This is the cover of a round, hand-opened wafer carrier, 100,000 a year and cheap. Measure down from the base's rim.

The rim spans R52.0 to 52.9. Below it the neck is R53.35, with six equal ramps out to R54.25. Each ramp's underside starts 0.95 mm down and falls 0.1 mm per degree anticlockwise for 21.5°, leaning 5°, to an end wall 2° long that reaches 3.4 mm down. Two opposite beads reach R53.9, 16° from a ramp's start. The base's finger grips, R56, top out 3.65 mm down.

A spring with a flat hub of R20 pushes up with 4.6 N; its top must be held 0.5 mm down. The hub then stands 2.8 mm above a wafer, which it must not touch. It floats the cover 1.5 mm high before locking.

On top goes an 80 mm label, the spring (R49.4) on show, or the next carrier's foot (R48.5), whose grips start 1.2 mm up. Expect 4 N·m twists, 100 N round the edge, a 50 N thumb in the middle, and isopropanol.

The ramps call for a left-hand thread of six starts and 36 mm lead. Turning it 20° draws the cover down 2 mm, more than the 1.5 mm it floats, so it catches without pressing. Its bearing flank leans 5° like the ramps, and a notch in the crest receives each bead.

Polypropylene springs over the beads and stands isopropanol. The part is injection moulded on an unscrewing core, so the thread keeps one section until it runs into the ceiling. The 240 teeth outside give gloves a hold and keep the part from turning with the core.

The plate is 2 mm thick against the thumb, which is to be tested. Under the top ring the ceiling steps up 0.5 mm, both to meet the rim and to keep the wall more even. The ring encloses a recess 100 mm across and 1 mm deep for label, spring or foot, and stays under the next carrier's grips.

The part in build123d (millimetres):

```python
"""Lid. Heights run up from the skirt's lower edge, which lies 3.4 mm below the base's rim when locked."""

from math import cos, radians, sin, tan
from build123d import *

DRAFT = 1  # degrees
BLEND = 0.4
TOOTH_DEPTH = 0.5
DIMPLE_D = 6  # sinks the scar of a centre gate
DIMPLE_DEPTH = 0.4
LID_R = 56
LID_H = 5.9
SKIRT_H = 4.7
TEETH = 240
BORE_R = 54.5
CEILING = 3.4  # the land on which the base's rim shuts
PLATE_T = 2  # against a firm thumb, which could push the spring's hub onto the wafer
RING_R = 53.3  # stacking ring
RECESS_R = 50  # takes a label, or the foot of the next carrier
RECESS_Z = 4.9
CHANNEL_R = 54.9  # between the ring and the rim
CHANNEL_DEPTH = 0.3
RIM_STEP = 0.7  # the rim widens by this much, once for each start of the thread
RIM_ARC = 45  # and narrows again over this angle
MARKS = 12  # of the ejectors, which push the lid out of its cavity once the core has unscrewed
MARK_D = 5.5
MARK_CIRCLE_R = 49.5
MARK_DEPTH = 0.2
STARTS = 6
LEAD = 36
LOCK_TURN = 20  # draws the lid down 2 mm, so the thread picks up while the lid still floats on the spring
THREAD_DEPTH = 0.9
THREAD_T = 1  # at the crest
NOSE = 0.45  # thickness at which thread and ramps begin
FLANK = 5  # bearing side: nearly square, so that overtightening doesn't spread the skirt
BACK_FLANK = 30
DETENT_ANGLE = 16  # from a ramp's nose
DETENT_R = 6
DETENT_BITE = 0.3  # past the crest
SLOPE = tan(radians(DRAFT))
SECTOR = 360 // STARTS
RISE = LEAD / 360  # of the lid, for a degree
CREST_R = BORE_R - THREAD_DEPTH
PLATE_Z = RECESS_Z - PLATE_T
UPRIGHT = (Align.CENTER, Align.CENTER, Align.MIN)


def polar(radius, angle):
    return radius * cos(radians(angle)), radius * sin(radians(angle))


def serrated(radius, teeth, z0, z1):
    """A disc with straight teeth, drafted from this radius at z0."""
    with BuildPart() as disc:
        for z in (z0, z1):
            taper = 1 - SLOPE * abs(z - z0) / radius
            with BuildSketch(Plane.XY.offset(z)):
                Polygon(*[polar(taper * (radius - TOOTH_DEPTH * (k % 2)), 180 * k / teeth) for k in range(2 * teeth)], align=None)
        loft(ruled=True)
    return disc.part


def dimple(z):
    """A shallow cone round a centre gate, to be sunk into a top face at z."""
    with BuildPart() as cone:
        with Locations((0, 0, z - DIMPLE_DEPTH)):
            Cone(DIMPLE_D / 4, DIMPLE_D / 2, DIMPLE_DEPTH, align=UPRIGHT)
    return cone.part


def flank(radius, angle):
    """Height of the lock's bearing flank over the skirt's edge, at this angle from a ramp's nose."""
    return NOSE + (LOCK_TURN - angle) * RISE + (radius - CREST_R) * tan(radians(FLANK))


def thread():
    """One start of the lid's thread. It keeps its section from the mouth into the ceiling, so that the core unscrews."""
    root = BORE_R + BLEND
    root_t = THREAD_T + (root - CREST_R) * (tan(radians(FLANK)) + tan(radians(BACK_FLANK)))
    with BuildPart() as ridge:
        for angle in range(LOCK_TURN, LOCK_TURN - SECTOR, -5):
            inner, outer = flank(CREST_R, angle), flank(root, angle)
            with BuildSketch(Plane.XZ.rotated((0, 0, angle))):
                Polygon((CREST_R, inner - THREAD_T), (root, outer - root_t), (root, outer), (CREST_R, inner), align=None)
        loft()
        Cylinder(LID_R, CEILING + BLEND, align=UPRIGHT, mode=Mode.INTERSECT)
        # The notch is wider than a detent, and bears on the side that keeps the lid shut
        with Locations(polar(CREST_R + DETENT_BITE + 0.05 - 2 * DETENT_R, DETENT_ANGLE - 1)):
            Cylinder(2 * DETENT_R, CEILING, align=UPRIGHT, mode=Mode.SUBTRACT)
    return ridge.part


ring_lean = SLOPE * (LID_H - SKIRT_H)
with BuildPart() as lid:
    # Serrated skirt
    add(serrated(LID_R, TEETH, 0, SKIRT_H))
    # Channel inside the rim, which widens in six steps
    with BuildSketch(Plane.XY.offset(SKIRT_H)):
        with BuildLine():
            for start in range(0, 360, SECTOR):
                step, end = polar(CHANNEL_R - RIM_STEP, start), polar(CHANNEL_R, start + RIM_ARC)
                Line(polar(CHANNEL_R, start), step)
                RadiusArc(step, end, -CHANNEL_R)
                RadiusArc(end, polar(CHANNEL_R, start + SECTOR), -CHANNEL_R)
        make_face()
    extrude(amount=-CHANNEL_DEPTH, mode=Mode.SUBTRACT)
    # Top plate
    with Locations((0, 0, CEILING)):
        Cylinder(RING_R - BLEND, RECESS_Z - CEILING, align=UPRIGHT)
    with Locations((0, 0, RECESS_Z)), PolarLocations(MARK_CIRCLE_R, MARKS):
        Cylinder(MARK_D / 2, 2 * MARK_DEPTH, mode=Mode.SUBTRACT)
    add(dimple(RECESS_Z), mode=Mode.SUBTRACT)
    # Stacking ring; the round marks run on across it
    with BuildSketch(Plane.YZ) as ring:
        Polygon((RECESS_R - ring_lean, CEILING), (RING_R + ring_lean, CEILING), (RING_R - ring_lean, LID_H), (RECESS_R + ring_lean, LID_H), align=None)
        fillet(ring.vertices().group_by(Axis.Y)[-1], BLEND)
    revolve(axis=Axis.Z)
    with Locations((0, 0, LID_H)), PolarLocations(MARK_CIRCLE_R, MARKS):
        Cylinder(MARK_D / 2, 2 * MARK_DEPTH, mode=Mode.SUBTRACT)
    # Inside: the ceiling rises under the ring, which keeps the wall even
    with BuildSketch(Plane.XZ) as bore:
        Polygon((0, 0), (BORE_R + SLOPE * CEILING, 0), (BORE_R, CEILING), (RECESS_R + 0.5, CEILING), (RECESS_R - 0.5, PLATE_Z), (0, PLATE_Z), align=None)
        fillet(bore.vertices().group_by(Axis.Y)[-1], BLEND)
    revolve(axis=Axis.Z, mode=Mode.SUBTRACT)
    with PolarLocations(0, STARTS):
        add(thread())

result = lid.part
```
